A servo motor rotor turns at 3,000 rpm on this shaft, which delivers 110 N m peak through a plain 32 k6 end, 60 mm long, with 1,500 N of belt pull at its middle. Behind the shoulder of that end, which is the datum, it carries a 36 mm seal lip within the first 8 mm, a 40 mm bore bearing at 15 to 33 mm, magnet hubs of 48 mm bore at 76 to 276 mm with a 6 mm disc at each end, a 35 mm bore brake hub (48 N m) at 312 to 342 mm with a 0.5 mm shim at each end, a 30.2 mm bore spacer sleeve from the rear shim to the next bearing, a 30 mm bore bearing at 366 to 382 mm and a 17 mm bore resolver rotor at 394 to 419 mm, held by an M6 screw and washer. Hubs and brake use DIN 6885 keys, 14x9x180 and 10x8x22, the bearings and the rear disc are held by circlips, and assembly pulls on an M12 centre thread; we need 2,000 a year.

Every round piece has to slide on from one end or the other, so the diameters fall both ways from a 55 mm collar that the front disc stops against. C45 bar is turned, its seal track is hardened, and the seats are ground between centres.

The smallest section that carries the output torque is the 32 mm end: 17 MPa in shear and 14 MPa in bending, which is low for C45. The brake key is the harder pressed of the two keys: 48 N m at 17.5 mm radius is 2,740 N on about 40 mm², or 70 MPa.

The hub seat is 48.05 mm, so hubs and discs go on warm and grip. Bearing seats are k5. The 35 mm brake seat stops 0.5 mm short of its hub, and the tail ends 0.5 mm inside the resolver, so shim and washer press on the parts and not on the shaft. Both ends have 60° centres with M12 and M6 threads.

CAD program (build123d, mm):

```python
"""Shaft, turned about z. z = 0 is the shoulder of the plain end, which points to +z; places behind the shoulder are negative, and names in X give places along z."""

import math
from build123d import *

PITCH = {3: 0.5, 4: 0.7, 5: 0.8, 6: 1.0, 8: 1.25, 12: 1.75, 20: 1.5, 30: 1.5}
DRILL_POINT, DRILL_PAST = 140, 3  # tap drills go three pitches past the thread
LEAD_IN = 0.5
STACK_X = -76
STACK_L = 200
HUB_BORE = 48
DISC_T = 6
HUB_CLIP, HUB_CLIP_X = (45.5, 1.75, 1.85), STACK_X - STACK_L - DISC_T - 0.3  # DIN 471: groove diameter, thickness, groove width
HUB_KEY = (14, 9, 180)
HUB_KEY_SEAT = 5.5
BRAKE_KEY = (10, 8, 22)
BRAKE_KEY_SEAT = 5
FRONT_BEARING, FRONT_BEARING_X = (40, 80, 18), -15  # 6208
REAR_BEARING, REAR_BEARING_X = (30, 62, 16), -366  # 6206
FRONT_SHOULDER_X, REAR_CLIP_X = FRONT_BEARING_X - FRONT_BEARING[2], REAR_BEARING_X - REAR_BEARING[2]
FRONT_CLIP, REAR_CLIP = (37.5, 1.75, 1.85), (28.6, 1.5, 1.6)  # DIN 471
SEAL = (36, 62, 7)
SEAL_X = -8
BRAKE_X = -312
BRAKE_BORE = 35
BRAKE_HUB_L = 30
SHIM = 0.5
RESOLVER_X = -394
RESOLVER_L = 25
RESOLVER_BORE = 17
CLAMP_X = RESOLVER_X - RESOLVER_L
SHAFT_END = 60
SHAFT = {
    "end": (32.01, 0),
    "seal": (SEAL[0], SEAL_X - 1),
    "front bearing": (FRONT_BEARING[0] + 0.01, FRONT_SHOULDER_X),
    "front neck": (47, STACK_X + DISC_T + 8),
    "collar": (55, STACK_X + DISC_T),
    "hubs": (HUB_BORE + 0.05, STACK_X - STACK_L - DISC_T - 6),
    "rear neck": (42, BRAKE_X + SHIM),
    "brake": (BRAKE_BORE - 0.02, BRAKE_X - BRAKE_HUB_L + 0.5),
    "rear bearing": (REAR_BEARING[0] + 0.01, REAR_CLIP_X - 5),
    "tail neck": (24, RESOLVER_X),
    "resolver": (RESOLVER_BORE - 0.02, CLAMP_X + 0.5),
}
SHAFT_TAIL = SHAFT["resolver"][1]
FRONT_CENTRE, REAR_CENTRE = (12, 28, 15), (6, 16, 8)  # thread, depth, mouth of the 60 degree cone
HUB_KEY_X, BRAKE_KEY_X = STACK_X - STACK_L / 2, BRAKE_X - BRAKE_HUB_L / 2
KEY_SEATS = ((HUB_KEY, HUB_BORE / 2 - HUB_KEY_SEAT, HUB_KEY_X), (BRAKE_KEY, BRAKE_BORE / 2 - BRAKE_KEY_SEAT, BRAKE_KEY_X))


def lean(height, draft):
    return height * math.tan(math.radians(draft))


def outline(rows):
    """A turned outline as (radius, z) points, with its chamfers."""
    points, out = [Vector(row[0] / 2, row[1]) for row in rows], []
    for k, (row, p) in enumerate(zip(rows, points)):
        ends = [p + (points[j % len(rows)] - p).normalized() * row[2] for j in (k - 1, k + 1)] if len(row) > 2 else [p]
        out += [(e.X, e.Y) for e in ends]
    return out


def shaft_rows():
    """The shaft's outline from the drive end to the tail, with a lead-in on every step."""
    sizes = [(0, SHAFT_END), *SHAFT.values(), (0, SHAFT_TAIL)]
    rows = [sizes[0]]
    for (before, start), (d, end), (after, _) in zip(sizes, sizes[1:], sizes[2:]):
        rows += [(d, start, LEAD_IN) if d > before else (d, start), (d, end, LEAD_IN) if d > after else (d, end)]
    return rows + [sizes[-1]]


def groove_rows(root, z, width):
    return [(root, z), (root + 4, z), (root + 4, z + width), (root, z + width)]


class Turned(BasePartObject):
    """An outline revolved about z."""

    def __init__(self, rows, mode=Mode.ADD):
        section = Face(Wire.make_polygon([(r, 0, z) for r, z in outline(rows)]))
        super().__init__(Solid.revolve(section, 360, Axis.Z), mode=mode)


class TappedHole(Turned):
    """A blind thread at its major diameter, and the tap drill's hole beyond it."""

    def __init__(self, d, depth):
        core, floor = round(d - PITCH[d], 1), -depth - DRILL_PAST * PITCH[d]
        super().__init__([(0, 0), (d, 0), (d, -depth), (core, -depth), (core, floor), (0, floor - lean(core / 2, 90 - DRILL_POINT / 2))], Mode.SUBTRACT)


with BuildPart() as shaft:
    Turned(shaft_rows())
    Turned(groove_rows(FRONT_CLIP[0], FRONT_BEARING_X, FRONT_CLIP[2]), Mode.SUBTRACT)
    for (root, _, width), x in ((HUB_CLIP, HUB_CLIP_X), (REAR_CLIP, REAR_CLIP_X)):
        Turned(groove_rows(root, x - width, width), Mode.SUBTRACT)
    for (width, height, length), floor, x in KEY_SEATS:
        with BuildSketch(Plane((floor, 0, x), x_dir=(0, 0, 1), z_dir=(1, 0, 0))):
            SlotOverall(length, width)
        extrude(amount=height, mode=Mode.SUBTRACT)
    for place, (thread, depth, mouth) in ((Pos(0, 0, SHAFT_END), FRONT_CENTRE), (Pos(0, 0, SHAFT_TAIL) * Rot(180, 0, 0), REAR_CENTRE)):
        with Locations(place):
            TappedHole(thread, depth)
            Turned([(0, 0), (mouth, 0), (0, -lean(mouth / 2, 60))], Mode.SUBTRACT)

result = shaft.part
```
